- Removable finger of a three-jaw gripper for round work of 37, 50, 65 and 78 mm. An operator changes the diameter by hand, without tools and preferably without other fingers.
- Datum: the seat on the sliding jaw, and the socket's axis.
- Socket: 13.00 mm, 21.5 mm deep. It stands 48 mm from the gripper's centre when open and moves 10 mm inward.
- A pin of 5.05 mm, 3 mm high with its last 1 mm domed, stands 12 mm from the socket's axis toward the centre.
- A spring plunger with a 3 mm pin enters the socket 6.5 mm below the seat, to stop the finger lifting.
- The other two fingers stand at 120°; all three may be turned alike at full close.
- Grip: 804 N outward on each finger, and about a fifth more with fresh grease.
- Wet steel work, chips, knocks.
- 1,200 a year.

One finger with four gripping sides replaces four single ones. The shank is turned from 16MnCr5 bar and the outline and arcs are milled; then it is case-hardened, and ground on shank, holes and arcs.

Each arc's centre lies 46 mm from the shank's axis. Every diameter is thus gripped 2 mm after the jaws leave the open stop, which gives clearance for loading. The arcs stand 14.7 mm high over a 4.3 mm ledge that the work can rest on. Bevelled corners keep the fingers apart at full close.

The shank is 12.97 mm thick and 21 mm long, just short of the socket's depth. Its 3.2 mm groove for the plunger leaves a 10.6 mm core. With 804 N at the top edge, 20 mm above the socket's bearing length, the stress there is about 138 MPa, and with fresh grease, at 965 N, about 165 MPa.

Four 5.2 mm holes, 12 mm from the shank's axis, fit over the pin. They are 3.3 mm deep and leave 1 mm under the ledge, and 1.4 mm to the nearest edge.

CAD program (CadQuery, mm):

```python
"""Top jaw. Its underside is z = 0; each of its four arcs grips one diameter."""

from math import cos, radians, sin, tan
import cadquery as cq

RELIEF = (1, 0.3)  # width and depth of the run-out beside a ground face
SOCKET_D = 13
INDEX_R = 12
INDEX_HOLE_D = 5.2  # in the top jaw
LOCK_DROP = 6.5  # of the plunger's axis under this jaw's underside
TOP_H = 19
TOP_LEDGE = 4.3
TOP_X = (-16, 16.5)
TOP_Y = (-23.5, 30)
TOP_END_W = (13, 14)
TOP_CORNER_ANGLES = (45, 30)
TOP_CHAMFER = 0.3  # round its top and its underside
GRIP_R = 46  # of the socket when the arcs close on their work
GRIP_FACES = ((180, 78), (0, 65), (270, 50), (90, 37))  # direction and gripped diameter
GRIP_ROOT_R = 1
SHANK_L = 21
SHANK_PLAY = 0.03
SHANK_CHAMFER = 0.6
GROOVE_W, GROOVE_DEPTH, GROOVE_CHAMFER = 3.2, 1.2, 0.3
INDEX_HOLE_DEPTH, INDEX_MOUTH_D = 3.3, 5.6  # ground
INDEX_FLOOR_R = 1


def polar(r, angle):
    """The point r out along a direction."""
    a = radians(angle)
    return r * cos(a), r * sin(a)


def turned(profile):
    """A solid of revolution about z, from (radius, z) corners."""
    return cq.Workplane("XZ").polyline(profile).close().revolve(360, (0, 0, 0), (0, 1, 0))


def top_jaw_corners():
    """The top jaw's eight corners, anticlockwise."""
    (x0, x1), (y0, y1) = TOP_X, TOP_Y
    (w0, w1), (t0, t1) = (w / 2 for w in TOP_END_W), (tan(radians(a)) for a in TOP_CORNER_ANGLES)
    return [(w0, y0), (x1, y0 + (x1 - w0) / t0), (x1, y1 - (x1 - w1) / t1), (w1, y1),
            (-w1, y1), (x0, y1 + (x0 + w1) / t1), (x0, y0 - (x0 + w0) / t0), (-w0, y0)]


INDEX_POINTS = [polar(INDEX_R, a) for a, _ in GRIP_FACES]


def grip_room(d):
    """The room of a gripped part of diameter d above the ledge."""
    return cq.Workplane("XY").circle(d / 2).extrude(TOP_H).faces("<Z").edges().fillet(GRIP_ROOT_R)


def index_room():
    """The room of an index hole that goes up from z = 0."""
    r, mouth_r = INDEX_HOLE_D / 2, INDEX_MOUTH_D / 2
    room = turned([(0, 0), (mouth_r, 0), (r, mouth_r - r), (r, INDEX_HOLE_DEPTH), (0, INDEX_HOLE_DEPTH)])
    return room.faces(">Z").edges().fillet(INDEX_FLOOR_R)


def shank_profile():
    """The top jaw's shank from its tip to its root, as (radius, z)."""
    r, c = (SOCKET_D - SHANK_PLAY) / 2, GROOVE_CHAMFER
    neck = r - RELIEF[1]
    root, low, high = SOCKET_D / 2 - GROOVE_DEPTH, -LOCK_DROP - GROOVE_W / 2, -LOCK_DROP + GROOVE_W / 2
    return [(r - SHANK_CHAMFER, -SHANK_L), (r, SHANK_CHAMFER - SHANK_L), (r, low - c), (r - c, low), (root, low),
            (root, high), (r - c, high), (r, high + c), (r, -RELIEF[0]), (neck, -RELIEF[0]), (neck, 0)]


jaw = cq.Workplane("XY").polyline(top_jaw_corners()).close().extrude(TOP_H)
for angle, d in GRIP_FACES:
    jaw = jaw.cut(grip_room(d).translate((*polar(GRIP_R, angle), TOP_LEDGE)))
jaw = jaw.faces("<Z or >Z").edges().chamfer(TOP_CHAMFER)
jaw = jaw.union(turned([(0, -SHANK_L), *shank_profile(), (0, 0)]))
for x, y in INDEX_POINTS:
    jaw = jaw.cut(index_room().translate((x, y, 0)))

result = jaw
```
